Each servo of the hand winds its finger's tendon on a spool: two a hand, 40 a year. From 0.3 N m the line must get at least 80 N; at the servo's limit it pulls 171 N. It is braided, 0.8 mm thick, and must not bend tighter than 7 mm across, measured on its centre. The spool takes up 32 mm of line, plus about one turn that never unwinds, in a single layer. The line's end has to be anchored in the spool.

Heights are from the servo horn's face. The horn is 20.5 mm across, with four M2 threads on a 16 mm circle and a centre boss, 8 across and 1.5 high. The screws are fitted from the outer end. A ball bearing, 6 × 10 × 2.5, supports that end; it starts at 6.7, and its inner ring must turn with the spool.

A winding radius of 3.5 mm meets both limits: 0.3 N m gives 86 N, and the line bends to 7 mm. So the drum is 6.2 mm across. Taking up 32 mm needs 1.5 turns, and one more stays on; the drum's 2.9 mm of width holds them side by side.

So thin a drum, bored out for the knot, needs metal: it is turned from aluminium 6061-T6. The line enters through a 1 mm cross hole and is knotted in a 3 mm bore from the outer end. An abrasive cord, drawn through the cross hole and out of the bore, rounds both edges that the line passes; tumbling would hardly reach the inner one, against which the knot pulls.

The flange is 22 mm across and recessed for the horn's boss. Four countersunk M2 screws hold it. The outer rim is only 11 mm across, so that their 4.5 mm heads pass beside it.

The journal is 6.005 mm, a light press fit for the bearing's inner ring. A 7 mm shoulder keeps the rim off the outer ring.

The part in CadQuery (millimetres):

```python
"""Spool. After its dead turn the tendon enters the journal's bore, and is knotted there."""

import cadquery as cq

SLIP = 0.1
TENDON_D = 0.8
LINE_HOLE_D = 1
LEAD_IN = 0.3
SERVO_BOSS_D, SERVO_BOSS_T, SERVO_HORN_PCD = 8, 1.5, 16
SPOOL_R = 3.5
SPOOL_FLANGE_D, SPOOL_FLANGE_T = 22, 2.8
SPOOL_DRUM = 2.9
SPOOL_RIM_D, SPOOL_RIM_T = 11, 0.7
SPOOL_SHOULDER_D, SPOOL_SHOULDER_T = 7, 0.3
SPOOL_BORE, SPOOL_BORE_DEPTH = 3, 5.2
BEARING_BORE, BEARING_WIDTH = 6, 2.5  # MR106; it takes two thirds of the tendon's pull off the servo
JOURNAL_D = BEARING_BORE + 0.005  # the middle of a k6 seat, on which the bearing is pressed
HORN_RECESS_D, HORN_RECESS_DEPTH = SERVO_BOSS_D + SLIP, SERVO_BOSS_T + SLIP
DRUM_END = SPOOL_FLANGE_T + SPOOL_DRUM
JOURNAL_START = DRUM_END + SPOOL_RIM_T + SPOOL_SHOULDER_T
SPOOL_LENGTH, SPOOL_HOLE_Z = JOURNAL_START + BEARING_WIDTH, DRUM_END - LINE_HOLE_D / 2 - SLIP
M2_HOLE = 2.2
SUNK_HEAD_D = 4.5
DRILL_POINT = 0.3


def spool_steps():
    """The diameter of each step of the spool and where it ends, from the horn outward."""
    return [(SPOOL_FLANGE_D, SPOOL_FLANGE_T), (2 * SPOOL_R - TENDON_D, DRUM_END), (SPOOL_RIM_D, DRUM_END + SPOOL_RIM_T),
            (SPOOL_SHOULDER_D, JOURNAL_START), (JOURNAL_D, SPOOL_LENGTH)]


def spool_bore():
    """The journal's bore, with the drill's point below its depth."""
    r, bottom = SPOOL_BORE / 2, SPOOL_LENGTH - SPOOL_BORE_DEPTH
    return (
        cq.Workplane("XZ")
        .polyline([(0, SPOOL_LENGTH), (r, SPOOL_LENGTH), (r, bottom), (0, bottom - DRILL_POINT * SPOOL_BORE)])
        .close()
        .revolve(360, (0, 0), (0, 1))
    )


def spool_line_hole():
    root = SPOOL_R - TENDON_D / 2
    return cq.Workplane("XZ", origin=(0, -root, SPOOL_HOLE_Z)).circle(LINE_HOLE_D / 2).extrude(-(root - 0.5))


part = cq.Workplane("XY")
start = 0
for d, stop in spool_steps():
    part = part.union(cq.Workplane("XY", origin=(0, 0, start)).circle(d / 2).extrude(stop - start))
    start = stop

part = (
    part.faces("<Z or >Z").edges().chamfer(LEAD_IN)
    .faces("<Z").workplane(origin=(0, 0, 0)).hole(HORN_RECESS_D, HORN_RECESS_DEPTH)
    .faces("<Z").edges(cq.selectors.RadiusNthSelector(0)).chamfer(LEAD_IN)
)

part = (
    part.copyWorkplane(cq.Workplane("XY", origin=(0, 0, SPOOL_FLANGE_T)))
    .polarArray(SERVO_HORN_PCD / 2, 45, 360, 4)
    .cskHole(M2_HOLE, SUNK_HEAD_D, 90, depth=SPOOL_FLANGE_T)
)

result = part.cut(spool_bore()).cut(spool_line_hole())
```
